In the middle of a gearbox cover we need a stop for the end of the input shaft. The same part must keep a loose bronze thrust ring from falling out when the cover is off. Heights are from the inner face of the iron cover, toward the shaft.

- Cover: blind bore 20 mm, 5 mm deep.
- Thrust ring: bore 21 mm, 2 mm thick, lying on the cover's face. It must stay free to turn.
- Input shaft: hardened nose of 17 mm, its end at 4.35 mm in mid-float. It should be able to move 0.35 mm toward the cover.
- Planet carrier: its face is at 2.6 mm and has a 39 mm hole round the axis.

The shaft turns at 3,000 rpm and the cover at 120 rpm the other way. The gears are spur, so there is no steady thrust, only the shaft's weight on a slope and knocks. Gear oil splashes here. Quantity: 600 a year.

The shaft's nose rubs here at 3,000 + 120 = 3,120 rpm, which would wear a pocket in the iron of the cover. The pad is therefore 16MnCr5, turned from bar, carburised 0.6 mm deep and ground.

It is a short headed plug. The shank is 0.04 mm larger than the 20 mm bore and is pressed in until it meets the floor. The total length then sets the shaft's float: 5 mm in the bore and 4 mm standing out make 9 mm, and leave 0.35 mm to the nose. For that reason both end faces are ground.

The head is 26 mm across, so it overlaps the ring's 21 mm bore by 2.5 mm each side and still clears the carrier's hole by 6.5 mm. At 1.8 mm thick it leaves 2.2 mm beneath it, so the 2 mm ring is captive but can turn.

The model, in build123d:

```python
"""Thrust pad. z = 0 is the head's face toward the shaft, 4 mm from the cover's inner face; z rises toward the cover."""

from build123d import *

PAD_D = 20
PAD_T = 9
PAD_HEAD = 26
PAD_HEAD_T = 1.8
PRESS = 0.04


def C(size):
    return chamfer, size


def R(size):
    return fillet, size


PAD = [(0, 0), (PAD_HEAD, 0, C(0.5)), (PAD_HEAD, PAD_HEAD_T), (PAD_D + PRESS, PAD_HEAD_T, R(0.5)), (PAD_D + PRESS, PAD_T, C(0.5)), (0, PAD_T)]


def section(corners):
    """Half section of a turned piece."""
    with BuildSketch() as half:
        Polygon(*[(d / 2, z) for d, z, *_ in corners], align=None)
        for d, z, *edge in corners:
            for dress, size in edge:
                dress(half.vertices().sort_by_distance((d / 2, z, 0))[0], size)
    return Plane.XZ * half.sketch


corners = PAD

with BuildPart() as piece:
    revolve(section(corners), Axis.Z)

result = piece.part
```
